Please design the wheel that carries and drives a toy robot of about 390 g. Four go into each toy, two in each boot, so 240,000 a year.

Take the middle plane of the tyre as zero and measure along the axle. The wheel turns on a fixed 2 mm steel pin between housing shoulders at −4.2 and +8.1 mm. The tyre is a soft ring, 7 mm wide and 26 mm outside, with a free bore of 20.8 mm. It must neither slip round nor creep sideways into the gears.

An idler gear drives the wheel. It has 38 teeth, module 0.5, 20°, profile shift −0.3, lies 18 mm from the axle, and occupies 4.9 to 7.4 mm.

With the motor stalled, 65 N mm reach the wheel. It normally turns at 160 rpm, greased, on household floors.

An 18 mm centre distance at module 0.5 needs 72 teeth in the pair, so the wheel's gear has 34, with a shift of +0.3 to match the idler. I mould rim, flange and gear as one piece of acetal, which runs quietly on a steel pin and needs no joint between gear and rim. At stall the teeth carry 65 / 8.5 = 7.6 N, which is light for a gear 3 mm wide.

The rim is 21.4 mm across, so the tyre is stretched by 0.6 mm and grips. A flange 0.7 mm higher than the rim stops it from creeping toward the gear. The flange still clears the floor by 1.6 mm, and the idler by 0.4 mm.

The hub runs from −4.0 to +7.9 mm, almost the full room between the shoulders. With a 2.1 mm bore, that length keeps the wheel from wobbling. Rim and web are 1.3 to 1.7 mm thick. Three gates inside the gear's ring of teeth help keep it round.

The part in build123d (millimetres):

```python
"""Drive wheel. Rim, flange and gear in one."""

import math
from build123d import *

CUT = Mode.SUBTRACT
PIN_DRAFT = 0.6
PLAY = 0.2  # between moulded pieces that move
LEAD_IN = 0.4
MODULE, SHIFT, BACKLASH = 0.5, 0.3, 0.08
FINAL = 34
TYRE_WIDE = 7
RIM_D = 21.4
GEAR_HUB = 3.8
AXLE = 2
GEAR_BORE = AXLE + PLAY / 2
BOX_FLOOR = -4.5


def tan(degrees):
    return math.tan(math.radians(degrees))


def polar(centre, radius, degrees):
    return centre[0] + radius * math.cos(math.radians(degrees)), centre[1] + radius * math.sin(math.radians(degrees))


def spot(axis, at, level):
    """The point at that level along X, Y or Z; at gives the other two coordinates."""
    return Vector(*at[:"XYZ".index(axis)], level, *at["XYZ".index(axis):])


def peg(axis, at, d, root, tip, draft=PIN_DRAFT):
    """A round pin along the axis, d across at its tip and thicker toward its root."""
    plane, length = Plane(spot(axis, at, root), z_dir=spot(axis, (0, 0), tip - root)), abs(tip - root)
    return Solid.make_cone(d / 2 + length * tan(draft), d / 2, length, plane) if draft else Solid.make_cylinder(d / 2, length, plane)


def bore(axis, at, d, start, end):
    return peg(axis, at, d, start, end, 0)


def turned(axis, at, profile):
    """A solid of revolution from (level, radius) points, closed along the axis."""
    points = [(profile[0][0], 0)] * bool(profile[0][1]) + list(profile) + [(profile[-1][0], 0)] * bool(profile[-1][1])
    face = Face(Wire.make_polygon([spot(axis, polar(at, r, 250), level) for level, r in points]))
    return Solid.revolve(face, 360, Axis(spot(axis, at, 0), spot(axis, (0, 0), 1)))


def countersink(axis, at, d, mouth, way, size=LEAD_IN):
    """The chamfer at the mouth of a hole that runs in toward way."""
    return turned(axis, at, [(mouth - way / 2, d / 2 + size), (mouth, d / 2 + size), (mouth + way * (size + d / 4), d / 4)])


def gear(teeth, shift, start, end):
    """Involute teeth of 20 degrees along X, one of them on +Y."""
    pitch = MODULE * teeth / 2
    base, tip, root = pitch * math.cos(math.radians(20)), pitch + MODULE * (0.95 + shift), pitch - MODULE * (1.25 - shift)
    involute = lambda r: math.degrees(math.tan(a := math.acos(min(base / r, 1))) - a)
    half = lambda r: math.degrees((MODULE * (math.pi / 2 + 2 * shift * tan(20)) - BACKLASH) / (2 * pitch)) + involute(pitch) - involute(r)
    low, edges = max(root, base), []
    point = lambda r, angle: spot("X", polar((0, 0), r, angle), start)
    for k in range(teeth):
        at = 360 * k / teeth
        for way in (-1, 1):
            edges.append(Edge.make_three_point_arc(*(point(r, at + way * half(r)) for r in (low, (low + tip) / 2, tip))))
            if low > root:
                edges.append(Edge.make_line(point(root, at + way * half(low)), point(low, at + way * half(low))))
        edges += [Edge.make_line(point(tip, at - half(tip)), point(tip, at + half(tip))), Edge.make_line(point(root, at + half(low)), point(root, at + 360 / teeth - half(low)))]
    return Solid.extrude(Face(Wire(edges)), Vector(end - start, 0, 0))


def axle_hole(mouth, d=GEAR_BORE):
    """Chamfered at the end that meets the pin."""
    return [bore("X", (0, 0), d, -20, 20), countersink("X", (0, 0), d, mouth, 1, 0.3)]


def dish(face, floor, teeth):
    """The recess that thins a wheel's web between hub and rim."""
    return peg("X", (0, 0), MODULE * teeth - 4.6, face + (face - floor), floor, 3) - peg("X", (0, 0), GEAR_HUB + 0.6, floor - (face - floor), face + 2 * (face - floor), 0)


WHEEL_HUB = (BOX_FLOOR + 0.5, TYRE_WIDE / 2 + 4.4)

r, half, (low, high) = RIM_D / 2, TYRE_WIDE / 2, WHEEL_HUB
with BuildPart() as wheel:
    with BuildSketch():
        Polygon((low, 0), (high, 0), (high, 2.3), (half + 1, 2.3), (half + 1, r + 0.7), (half, r + 0.7), (half, r), (0.4 - half, r - 0.07), (-half, r - 0.4),
                (-half, r - 1.4), (half - 0.3, r - 1.5), (half - 0.3, 2.35), (low, 2.25), align=None)
    revolve(axis=Axis.X)
    add(gear(FINAL, SHIFT, half + 1, half + 4))
    add(dish(half + 4, half + 1.4, FINAL), mode=CUT)
    add(axle_hole(low), mode=CUT)

result = wheel.part
```
